The depth wheel of a hand plane moves level, forwards and back; the blade has to slide on a 45 degree bed. This part rocks on a 3 mm pin and links the two. The pin is the datum.

- The wheel's axis is 20.5 mm below it. The wheel has a groove 6.65 mm wide, 9.8 mm across at the bottom and 14 at the rim, its middle 7 mm behind the pin.
- The blade pack lies forward and up, square off the bed at 45 degrees. The piece to be driven is a plate 1.9 mm thick, its mid-plane 11.55 mm from the pin, with a window 5.2 mm along the bed and 13 across. Nothing may stand out above the plate.
- The pin sits in a slot 8 mm wide. Its cheeks reach 4.9 mm past the pin, square to the bed, on the side away from the blade; anything wider than the slot has to stay beyond them.

It swings 10 degrees one way and 15 the other. Play is felt as lost motion in the wheel. Someone forcing the wheel puts about 580 N on the groove and 1,040 N on the window. We need 30,000 a year.

Forcing sets the material. The lug stands 5.1 mm clear of the hub to its point of contact, and its neck is 4.4 × 7 mm: 1,040 × 5.1 / 22.6 = 235 MPa. Plain cast steel would be close to yielding, so I take 42CrMo4.

A lug and a fork at an odd angle suit investment casting, parted along the middle from lug to fork. After plating, only the pin bore is drilled and reamed, to 3.03 mm.

Both ends are round, so they keep their width in the gap as the part swings. The lug is 5 mm across for the 5.2 mm window, with its centre 11.5 mm from the pin, in the middle of the plate; it is cut off at 12.1, below the plate's top. The fork ends are 6.4 mm across. They stay as cast, and the 0.25 mm of play in the groove covers their scatter. The legs stand 10.6 mm apart, to straddle the 9.8 mm neck. The hub is 7 mm wide in its 8 mm slot.

The model, in FreeCAD:

```python
"""Yoke."""

import math

import FreeCAD as App
import Part
from FreeCAD import Vector

WIDTH = 56
BED_X, BED_ANGLE = 67, 45
BED = App.Placement(Vector(BED_X, 0, 0), App.Rotation(Vector(0, 1, 0), -BED_ANGLE))
YOKE_AT = 92
YOKE_DROP = 8.5
STUD_Z = 38.5
YOKE_PIN = BED.multVec(Vector(YOKE_AT, 0, -YOKE_DROP))
YOKE_W, LUG_ARM, LUG_D, LUG_TIP = 7, 11.5, 5, 12.1  # the lug that drives the chipbreaker
FORK_BACK, FORK_END_D, FORK_GAP, FORK_OUT, FORK_ARCH = 7, 6.4, 10.6, 19.6, 5.4
FORK_DROP = YOKE_PIN.z - STUD_Z
YOKE_BORE = 3.03
YOKE_SIDE = [(5.5, 5, 2), (-3, 6), (-6, 3), (-3.6, -3.2, 4), (4, -5.2, 3), (FORK_BACK - 2.4, -14, 15), (FORK_BACK - 2, -FORK_DROP),
             (FORK_BACK + 0.8, -FORK_DROP), (FORK_BACK + 2.4, -7.5, 15), (8, -2, 20)]


def outline(corners):
    """Straight lines through the corners, rounded where a corner has a radius."""
    points = [Vector(c[0], c[1], 0) for c in corners]
    rounded = []  # start, middle and end of each corner
    for i, (x, y, *radius) in enumerate(corners):
        p = points[i]
        if not radius:
            rounded.append((p, None, p))
            continue
        r = radius[0]
        u = (points[i - 1] - p).normalize()
        v = (points[(i + 1) % len(points)] - p).normalize()
        half_angle = u.getAngle(v) / 2
        setback = r / math.tan(half_angle)
        middle = p + (u + v).normalize() * (r / math.sin(half_angle) - r)
        rounded.append((p + u * setback, middle, p + v * setback))

    edges = []
    for i, (start, middle, end) in enumerate(rounded):
        edges.append(Part.LineSegment(rounded[i - 1][2], start).toShape())
        if middle is not None:
            edges.append(Part.Arc(start, middle, end).toShape())
    return Part.Face(Part.Wire(edges))


def yoke_casting():
    across = Vector(0, 1, 0)
    side = outline(YOKE_SIDE)
    side.Placement = App.Placement(Vector(0, -FORK_OUT, 0), App.Rotation(Vector(1, 0, 0), 90))
    body = side.extrude(across * (2 * FORK_OUT))
    fork_end = Part.makeCylinder(FORK_END_D / 2, 2 * FORK_OUT, Vector(FORK_BACK, -FORK_OUT, -FORK_DROP), across)

    arm = Part.makeBox(LUG_ARM, 2 * FORK_OUT, LUG_D - 0.6, Vector(0, -FORK_OUT, -(LUG_D - 0.6) / 2))
    tip = Part.makeCylinder(LUG_D / 2, 2 * FORK_OUT, Vector(LUG_ARM, -FORK_OUT, 0), across)
    tip = tip.cut(Part.makeBox(LUG_D, 2 * FORK_OUT, LUG_D, Vector(LUG_TIP, -FORK_OUT, -LUG_D / 2)))
    square = App.Placement(Vector(0, 0, 0), App.Rotation(across, -(90 + BED_ANGLE)))  # the lug stands square on the bed
    lug = arm.fuse(tip)
    lug.Placement = square

    low, shoulder = -FORK_DROP - FORK_END_D, -FORK_ARCH
    half = [(YOKE_W / 2, LUG_TIP), (YOKE_W / 2, shoulder, 1), (FORK_OUT / 2 + 0.6, shoulder - 1.5, 6), (FORK_GAP / 2 + 3, low),
            (FORK_GAP / 2, low), (FORK_GAP / 2, shoulder - 3.6, FORK_GAP / 2 - 0.1)]
    front = outline(half + [(-y, *rest) for y, *rest in half[::-1]])
    # x to Y, y to Z
    front.Placement = App.Placement(Vector(-FORK_OUT, 0, 0), App.Rotation(Vector(1, 1, 1), 120))
    front = front.extrude(Vector(2 * FORK_OUT, 0, 0))
    return body.fuse(fork_end).fuse(lug).common(front)


bore = Part.makeCylinder(YOKE_BORE / 2, WIDTH, Vector(0, -WIDTH / 2, 0), Vector(0, 1, 0))

result = yoke_casting().cut(bore).removeSplitter()
Part.show(result)
```
